Two telescopic rails carry a 35 kg circuit breaker out of its cradle, each on two rollers 46 mm apart; design the roller. It turns on a fixed 9.95 mm stud. Measured from the plate that holds the stud, a 22 mm collar ends at 4.8 mm and a retaining clip begins at 10.9. The rail is 4 mm thick, lies between 5 and 9 mm from the plate, and runs 200 mm on the roller by a slot 18.2 mm high. The roller must also stop the rail from drifting away from the plate. Fully out, the load hangs 127 mm ahead of the front roller. Use is occasional, indoors, with grease at assembly only. 16,000 are needed a year.

Half the breaker weighs 172 N. With it 127 mm ahead of the front roller and the rear one 46 mm behind, the front roller carries 172 x (127 + 46) / 46 = 650 N.

A ball bearing isn't needed for a few slow strokes. A plain 10 mm bore, 5.9 mm long, sees 650 / 59 = 11 MPa. I turn the roller from 100Cr6, harden it and grind bore and tread, since the rail bears on a narrow line.

The tread is 18 mm in diameter, which leaves 0.2 mm in the slot, so the roller touches one edge at a time and rolls. It is 4.3 mm long for the 4 mm rail. Beyond it a 22 mm flange, 1.6 thick, overlaps the slot's edges by 1.9 mm and keeps the rail between itself and the stud's collar. The whole fills the space up to the clip with 0.2 mm of end play.

The model, in FreeCAD:

```python
"""Rail roller."""

import FreeCAD as App
import Part
from FreeCAD import Vector

RAIL_ROLLER_D = 18

bore = 10 / 2
hub = RAIL_ROLLER_D / 2
flange = 22 / 2
start, step, end = 4.9, 9.2, 10.8
lead = 0.3

# Half section as (radius, z), with a lead-in at both ends
corners = [
    (bore, start),
    (bore, end),
    (flange - lead, end),
    (flange, end - lead),
    (flange, step),
    (hub, step),
    (hub, start + lead),
    (hub - lead, start),
]
points = [Vector(r, 0, z) for r, z in corners]
profile = Part.Face(Part.makePolygon(points + points[:1]))
roller = profile.revolve(Vector(0, 0, 0), Vector(0, 0, 1), 360)

result = roller
Part.show(result)
```
